We need the upright side of a delivery drone's frame, two per aircraft, 200 a year. It joins the front arm's hinge base to the rear one's and closes the battery bay. Datum: x to the tail from mid-frame, y up from the bay's floor, in mm.

- Front base: M4 at x −83 and −94, y 63 and 81; 4 mm dowels at (−82, 72) and (−95, 72).
- Rear base: M4 at x 83 and 94, y −1 and 17; dowels at (82, 8) and (95, 8).
- Floor tray: M4 at x −66, 0 and 66, y 8.5.
- Battery cradle: 2.9 mm screws at (−53, 80.5), (−25, 20.5), (27, 20.5), (36, 79.5).
- Modem: M3 at (±24, 66.5).
- A 20 × 1.5 mm battery strap loops on at x 6, near the top, pulling up with 100 N and, as it slants in over the pack, inward with 90 N.
- Keep clear of a 30 mm square fan centred at (67.5, 88.5).

Full thrust bends the plate in its own plane with 28 N m at the middle. It is used outdoors, and every gram counts.

All interfaces lie in one plane, so this is a flat part: 2 mm 7075-T6, laser-cut and anodised. The dowel holes are reamed last, through plate and hinge bases together, when these are screwed up square in the frame's jig. No bends are needed.

The outline is 198 mm long. It stands high at the front and drops to y −7 at the rear, because the two hinge bases sit at different heights. The top edge slopes down behind the strap and so passes under the fan's corner.

Five windows take out weight and leave strips between the screw groups. At mid-length the upper strips measure 12.5 × 2 mm, about 75 mm above the lower one. The bending gives 28 N m / 75 mm = 370 N, or 15 MPa, so the thin strips are enough.

The strap needs no separate anchor. A 24 × 3.5 mm slot leaves a 6 mm rail above it to loop round. Over the slot's 24 mm, 100 N up in the rail's middle gives at most 50 MPa, and 90 N inward, where the rail is only 2 mm thick, 135 MPa. Together that is 185 MPa, under half of 7075-T6's yield. Screw holes have clearance; the dowels fix the position.

The part in build123d (millimetres):

```python
"""Side plate. Drawn flat: x runs to the tail from mid-frame, y up; the bay's floor, the brief's y 0, lies at y 293.5 here."""

import math
from build123d import *

FRONT_Z, REAR_Z = 365.5, 301.5
BORE_Z = 14
TAIL_SCREWS = [(y, z) for y in (83, 94) for z in (-9, 9)]
TAIL_DOWELS = [(82, 0), (95, 0)]
DOWEL_D = 4
PLATE_T = 2
TRAY_T = 1.5
TRAY_Z = 292
SIDE_SCREW_Y = (-66, 0, 66)
SIDE_SCREW_Z = 302
STRAP_Y = 6
STRAP_W = 20
STRAP_RAIL = (380, 386)
WELL_SCREWS = [(-53, 374), (-25, 314), (27, 314), (36, 373)]
MODEM_SCREWS, MODEM_Z = (-24, 24), 360
UP = (0, 0, 1)
ON = (Align.CENTER, Align.CENTER, Align.MIN)
CUT = Mode.SUBTRACT
CLEAR = {2: 2.4, 2.2: 2.6, 2.9: 3.4, 3: 3.4, 4: 4.5, 5: 5.5}


def sin(a):
    return math.sin(math.radians(a))


def tan(a):
    return math.tan(math.radians(a))


def outline(corners, plane=Plane.XY):
    """A face from corners (x, y) or (x, y, radius)."""
    edges, runs = [], []
    for before, here, after in zip(corners[-1:] + corners[:-1], corners, corners[1:] + corners[:1]):
        p, r = Vector(*here[:2]), here[2] if len(here) > 2 else 0
        a, b = (Vector(*before[:2]) - p).normalized(), (Vector(*after[:2]) - p).normalized()
        half = a.get_angle(b) / 2
        runs.append((p + a * (r / tan(half)), p + (a + b).normalized() * (r / sin(half) - r), p + b * (r / tan(half))) if r else (p, None, p))
    for (start, middle, end), following in zip(runs, runs[1:] + runs[:1]):
        if middle is not None:
            edges.append(Edge.make_three_point_arc(start, middle, end))
        if (following[0] - end).length > 1e-6:
            edges.append(Edge.make_line(end, following[0]))
    return plane * Face(Wire(edges))


def rectangle(x0, x1, y0, y1, r=0, plane=Plane.XY):
    return outline([(x0, y0, r), (x1, y0, r), (x1, y1, r), (x0, y1, r)], plane)


def seat(at, up):
    return Plane(origin=at, z_dir=up).location


def posts(points, along, d, length, mode=Mode.ADD):
    with Locations(*(seat(p, along) for p in points)):
        Cylinder(d / 2, length, align=ON, mode=mode)


def holes(points, along, d, depth):
    posts(points, along, d, depth, CUT)


def at_z(points, z):
    return [(x, y, z) for x, y in points]


SIDE_HOLES = [(-y, FRONT_Z + z) for y, z in TAIL_SCREWS] + [(y, REAR_Z + z) for y, z in TAIL_SCREWS] + [(y, SIDE_SCREW_Z) for y in SIDE_SCREW_Y]
SIDE_DOWELS = [(-y, FRONT_Z + z) for y, z in TAIL_DOWELS] + [(y, REAR_Z + z) for y, z in TAIL_DOWELS]
TRAY_TOP = TRAY_Z + TRAY_T

top, low, end, half = FRONT_Z + BORE_Z + 1, TRAY_TOP, 99, STRAP_W / 2 + 2
edge = [(-end, top, 3), (-end, FRONT_Z - BORE_Z - 8, 3), (-78, low, 4), (70, low, 4), (78, REAR_Z - BORE_Z - 1, 3), (end, REAR_Z - BORE_Z - 1, 3), (end, 326, 4),
        (STRAP_Y + half + 12, STRAP_RAIL[1], 8), (STRAP_Y - half - 6, STRAP_RAIL[1], 6), (STRAP_Y - half - 18, top, 6)]
windows = [[(-70, 312, 4), (-36, 312, 4), (-70, 352, 3)], [(-31, 322, 3), (-33, 368, 4), (-66, 368, 3)],
           [(-18, 312, 4), (20, 312, 4), (20, 340, 4), (-18, 340, 4)], [(34, 312, 4), (68, 312, 4), (70, 333, 4), (34, 366, 3)],
           [(-18, 349, 4), (18, 349, 4), (18, 370, 4), (-18, 370, 4)]]
with BuildPart() as plate:
    extrude(outline(edge), PLATE_T, dir=UP)
    for window in windows:
        extrude(outline(window), PLATE_T, dir=UP, mode=CUT)
    extrude(rectangle(STRAP_Y - half, STRAP_Y + half, STRAP_RAIL[0] - 3.5, STRAP_RAIL[0], 1.5), PLATE_T, dir=UP, mode=CUT)
    holes(at_z(SIDE_HOLES, 0), UP, CLEAR[4], PLATE_T)
    holes(at_z(SIDE_DOWELS, 0), UP, DOWEL_D, PLATE_T)
    holes([(y, MODEM_Z, 0) for y in MODEM_SCREWS], UP, CLEAR[3], PLATE_T)
    holes(at_z(WELL_SCREWS, 0), UP, CLEAR[2.9], PLATE_T)

result = plate.part
```
